- Makes two parallel rudders turn together, 35° each way.
- Each rudder's tiller ends in an upright boss, 4 mm high with a 1.8 mm hole through it, 21 mm from the hinge. The two holes are 52 mm apart.
- Heights count from the middle of the bosses. The rudder blades sweep past 12 mm above; below, leave the space open to 6 mm.
- Worst load: one rudder jams while the servo stalls at 0.2 N m. At full lock the lever is 17 mm, so 12 N runs along the link.
- It has to come off with hand tools.
- Spray and fresh water.
- Number needed: 1 a year.

A staple of 1.5 mm stainless wire does this without separate joints: two legs, 52 mm apart, drop into the bosses and turn there with 0.3 mm of play.

Each leg is straight for the full height of the boss, because the 2.25 mm bend starts only at its top. The cross wire lies 4.25 mm above the middle of the bosses, well under the blades. Below, the legs stand out 2 mm and take a push-on clip, so the link can't jump out, yet comes off once the clips are prised away.

The cross wire's height makes the 12 N bend the legs: 12 x 4.25 mm / 0.331 mm³ is 154 MPa, under the yield point of 304. Buckling is no issue, since a 52 mm length with pinned ends holds about 175 N. The wire is bent to shape and tumbled, which takes the burrs off its ends.

CAD program (build123d, mm):

```python
"""Tie rod. Its two straight legs drop into the tillers."""

from build123d import *

RUDDER_X = 26
LINK_D = 1.5
LINK_BEND = 2.25
TIE_BOSS = 4
TIE_END = 2
TIE_RISE = TIE_BOSS / 2 + LINK_BEND


def bent_wire(points, radius, d):
    with BuildPart() as wire:
        with BuildLine() as path:
            FilletPolyline(*points, radius=radius)
        with BuildSketch(Plane(points[0], z_dir=Vector(points[1]) - Vector(points[0]))):
            Circle(d / 2)
        sweep(path=path.wire())
    return wire.part


half = [(0, 0, -TIE_BOSS / 2 - TIE_END), (0, 0, TIE_RISE)]

result = bent_wire(half + [(2 * RUDDER_X, y, z) for _, y, z in half[::-1]], LINK_BEND, LINK_D)
```
